- Job: hold the right end of a handbrake lever's pivot, cushion the lever at the top of its swing and stop it at the bottom.
- Datum: pivot axis; X forward along the floor, Y up, Z right, in mm.
- Pivot: a 6.9 mm rivet clamps this part against a sleeve that ends at Z 13. Up to 3.2 kN rearward, shared with the main bracket.
- Feet: they stand on the main bracket's feet at Y -87 (rear) and Y -56 (front), under M8 bolts at X -36, Z 13.5 and X 131, Z 0.5. A 5 mm rivet joins the rear feet at X -33, Z -6.
- An 18 mm diameter socket must stand on the rear bolt.
- Up stop: a 15 mm rubber ring, Z 6 to 16, arrives at (49.1, -20) from below. Its pin's head, 15.5 mm across and reaching Z 20, swings there from (28.4, -44.8).
- Down stop: the lever's flange, up to Z 7, comes to rest in a plane 63 mm from the pivot, rising 46.5° forward, near (76, -11).
- 300,000 a year, in a car's cabin.

One bent sheet can do all of this, so I make it a pressing in 2.5 mm S355, cold-forming grade, zinc plated. It is an arch: the rubber ring swings through the open middle, and two legs reach the feet.

The rear leg steps out 12.5 mm. Its inner face then stands 12 mm from the bolt's axis, which clears a socket of 9 mm radius by 3 mm. A dart across that foot's bend stiffens it; it stands inward, and at its foot the socket passes it by only about 0.35 mm.

For the up stop, the arch's lower edge is turned inward round a notch of 10.5 mm radius. The rubber meets the curved face of that wall. For the down stop, the front leg's flange reaches in under the lever. A blanked edge would be uneven, so this edge is shaved flat, in the lever's rest plane.

The feet are pierced after forming, to line up with the holes below them.

The part in CadQuery (millimetres):

```python
"""Side bracket."""

import cadquery as cq
from math import atan2, cos, degrees, radians, sin, tan

FOOT_SLOPE = -24
GRIP_RISE = 28
SWING = 35.5
RAISED = GRIP_RISE - FOOT_SLOPE  # the lever's angle to the feet
DOWN = RAISED - SWING
SHEET, BEND_R = 2.5, 2
ARM_T = 3
BASE_Z = -16
WEB_Z = -4
SIDE_Z = 15.5
LEG_Z = 28


def polar(r, angle, about=(0, 0)):
    return about[0] + r * cos(radians(angle)), about[1] + r * sin(radians(angle))


def bearing(a, b):
    return degrees(atan2(b[1] - a[1], b[0] - a[0]))


def turned(point, angle):
    return polar(point[1], angle + 90, polar(point[0], angle))


REAR_FOOT_Y, FRONT_FOOT_Y = -87, -56  # where the two brackets' feet meet
FLOOR_HOLE_D = 9  # for M8 floor bolts
FRONT_BOLT, FOOT_END = (131, 0.5), 143
REAR_LEG_X = -33
REAR_BOLT = (-36, 13.5)  # an 18 mm socket on this bolt passes the leg
FOOT_RIVET_AT = (REAR_LEG_X, REAR_FOOT_Y, -6)
NOTCH_R, NOTCH_Z = 13, 10
LEG_FOOT, LEG_SLOPE, LEG_R = (114, FRONT_FOOT_Y), 130, 4  # the underside of the side bracket's front flange
SIDE_OUTLINE = [(-45, -90), (-46.5, -76, 15), (-7.5, 10.5, 11), (68, 10.5), (124, -50), (FOOT_END, -50), (FOOT_END, -58),
                (114, -58), (100, -44.5, 8), (82.5, -42, 3), (63, -17.5, 10), (52, -19), (40, -10.5, 6), (20, -12, 30), (-1.5, -10, 10),
                (-21.5, -65, 40), (-21.5, -90)]
SIDE_WALLS = [(-70, REAR_FOOT_Y + SHEET), (-16, REAR_FOOT_Y + SHEET), (160, -70), (160, FRONT_FOOT_Y), (*LEG_FOOT, 14),
              polar(110, LEG_SLOPE, LEG_FOOT), (-70, 28)]
JOGGLE = [(-100, -61), (-100, -120), (-5, -120), (-5, -45, 8)]
JOGGLE_SLOPE = 26
JOGGLE_R = 12
REAR_DART = (8, 3, 4)
CHANNEL_Z = ARM_T - WEB_Z
FLANGE_SLOPE, FLANGE_OFFSET = 30, 63
ROD_PIN_AT = (14.5, -51)


def on_flange(along, out=0, lever=0):
    """A point beside the outer face of the arm's lower flange, with the lever at that angle."""
    return turned((along, -FLANGE_OFFSET - out), FLANGE_SLOPE + lever)


PIVOT_D = 7
BUFFER_D = 15
FOOT_RIVET_D = 5


def outline(corners):
    """A sketch through corners, each rounded by its third number."""
    points = [c[:2] for c in corners]
    sketch = cq.Sketch().polygon([*points, points[0]])
    for x, y, r in (c for c in corners if len(c) == 3):
        sketch = sketch.vertices(cq.selectors.NearestToPointSelector((x, y, 0))).fillet(r).reset()
    return sketch


def prism(corners, z0=-50, z1=50):
    return cq.Workplane("XY", origin=(0, 0, z0)).placeSketch(outline(corners)).extrude(z1 - z0)


def plan(corners):
    """All that lies over or under corners (x, z)."""
    return cq.Workplane("XZ", origin=(0, 150, 0)).placeSketch(outline(corners)).extrude(300)


def edge_near(part, *point):
    vertex = cq.Vertex.makeVertex(*point)
    return min(part.edges().vals(), key=lambda e: e.distance(vertex))


def stepped(corners, z0, z1, reach):
    """A slab whose face at z0 rises to z1 inside corners, over a slope as wide as reach."""
    top = outline(corners).wires().val()
    foot = top.offset2D(reach, "intersection")[0]
    rise = cq.Solid.makeLoft([foot.translate(cq.Vector(0, 0, z0)), top.translate(cq.Vector(0, 0, z1))], True)
    return prism([(-200, -200), (400, -200), (400, 200), (-200, 200)], z0 - 45, z0).union(cq.Workplane(obj=rise))


def dart(x, y, z, way, length, height, radius):
    """A round stiffening rib that lies across a foot's bend at (x, y, z)."""
    crest = cq.Vector(0, -length, way * height)
    along = crest.normalized()
    axis = cq.Vector(x, y + length, z) + along.cross(cq.Vector(-way, 0, 0)) * radius
    return cq.Workplane(obj=cq.Solid.makeCylinder(radius, crest.Length + 20, axis - along * 10, along))


def side_punch():
    face, raised = SIDE_Z - SHEET, LEG_Z - SHEET
    pin = turned(ROD_PIN_AT, RAISED)
    notch = polar(NOTCH_R - SHEET - BUFFER_D / 2, bearing((0, 0), pin) - 90, pin)
    reach = (raised - face) / tan(radians(JOGGLE_SLOPE))
    joggle_x = JOGGLE[2][0]

    punch = stepped(JOGGLE, face, raised, reach).intersect(prism(SIDE_WALLS, -20, 30))
    # the rims at the top and the foot of the joggle's slope
    rims = [edge_near(punch, joggle_x, -70, raised), edge_near(punch, joggle_x + reach, -70, face)]
    punch = punch.newObject(rims).fillet(JOGGLE_R)
    punch = punch.cut(cq.Workplane("XY", origin=(*notch, -50)).circle(NOTCH_R).extrude(100))
    punch = punch.newObject([edge_near(punch, *polar(NOTCH_R, 90, notch), face)]).fillet(BEND_R)
    punch = punch.newObject([edge_near(punch, REAR_LEG_X, REAR_FOOT_Y + SHEET, raised)]).fillet(BEND_R)
    punch = punch.newObject([edge_near(punch, *polar(50, LEG_SLOPE, LEG_FOOT), face)]).fillet(LEG_R)
    return punch.cut(dart(REAR_LEG_X, REAR_FOOT_Y + SHEET, raised, -1, *REAR_DART))


def side_holes():
    return [("XY", (0, 0, SIDE_Z), PIVOT_D), ("XZ", FOOT_RIVET_AT, FOOT_RIVET_D),
            ("XZ", (FRONT_BOLT[0], FRONT_FOOT_Y, FRONT_BOLT[1]), FLOOR_HOLE_D),
            ("XZ", (REAR_BOLT[0], REAR_FOOT_Y, REAR_BOLT[1]), FLOOR_HOLE_D)]


def down_stop():
    """Shaved from the front flange, so that the lowered arm's flange lands square on its edge"""
    return [on_flange(along, out, DOWN) for along, out in ((40, 0), (70, 0), (70, -8), (40, -8))]


far, clear, x = BASE_Z + BEND_R + 0.5, CHANNEL_Z + 1, FRONT_BOLT[0]
edge = SIDE_Z - SHEET - LEG_R
corners = [(-60, far), (0, far), (0, NOTCH_Z), (61.5, NOTCH_Z), (63, clear), (75, clear), (75, 1), (100, 1, 15), (118, far, 4),
           (x - 7, far, 2), (x - 4, far + 4.5, 2), (x + 4, far + 4.5, 2), (x + 7, far, 2), (FOOT_END, far, 2), (FOOT_END, edge, 3),
           (LEG_FOOT[0] + 4, edge, 12), (85, 30), (-60, 30)]
side = (
    side_punch().solids().shell(SHEET)  # the sheet lies on the punch
    .intersect(prism(SIDE_OUTLINE))
    .intersect(plan(corners))
    .cut(prism(down_stop(), z1=clear))
)
for plane, origin, d in side_holes():
    side = side.cut(cq.Workplane(plane, origin=origin).circle(d / 2).extrude(1.5 * SHEET, both=True))

result = side
```
